A cabinet stands on a low plinth that is open at the back. Please design the piece that closes it and carries the rear edge of the floor panel.

Take the datum at the middle of the plinth's rear plane, at its bottom edge. The two plinth ends have their inner faces at x = ±402 mm. The floor panel's underside is 75 mm up. Two 6 mm dowels stand 20.5 mm down out of it, at x = ±256 mm and 7.5 mm in front of the rear plane. In each rear corner a 35 mm square block stands 15 mm in front of the rear plane and joins your piece to the plinth end. Floor pads lie under both corners.

The loaded floor panel puts up to 100 N on the piece, spread along it. It faces the wall in a dry room and is never seen. We need 5,000 a year.

This is a short beam on edge that nobody sees, so I make it of plain pine, sawn square, bored and left unpainted.

It is 75 mm high to meet the floor panel and 15 mm thick to fill the space behind the corner blocks. On edge, that section has a second moment of 15 × 75³ / 12 = 527,000 mm⁴. With a modulus of 10,000 N/mm², 100 N spread over the length bends it by about 0.1 mm, so nothing heavier is needed.

The length is 803 mm in a space of 804 mm. The 1 mm keeps it from forcing the plinth ends apart. The corner blocks make the joint, so the ends need not press tight.

The two dowel holes in the top edge are 6 mm wide and 22 mm deep. That leaves 1.5 mm under each dowel for glue, so the rail can close against the floor panel.

CAD program (FreeCAD, mm):

```python
"""Plinth rail."""

import FreeCAD as App
import Part
from FreeCAD import Vector

WIDTH = 838
BOARD = 15
SLACK = 1
PLINTH_H = 75
PLINTH_IN = 2
PLINTH_W = WIDTH - 2 * PLINTH_IN
DOWEL_D = 6
DOWEL_L = 30
DOWEL_IN_FACE = 9.5
FRONT_DOWEL_X = (-256, 256)
EDGE_DOWEL = (DOWEL_D, DOWEL_L - DOWEL_IN_FACE + 1.5)

length = PLINTH_W - 2 * BOARD - SLACK

board = Part.makeBox(length, BOARD, PLINTH_H, Vector(-length / 2, 0, 0))

diameter, depth = EDGE_DOWEL
holes = [
    Part.makeCylinder(diameter / 2, depth, Vector(x, BOARD / 2, PLINTH_H), Vector(0, 0, -1))
    for x in FRONT_DOWEL_X
]
board = board.cut(holes)

result = board
Part.show(result)
```
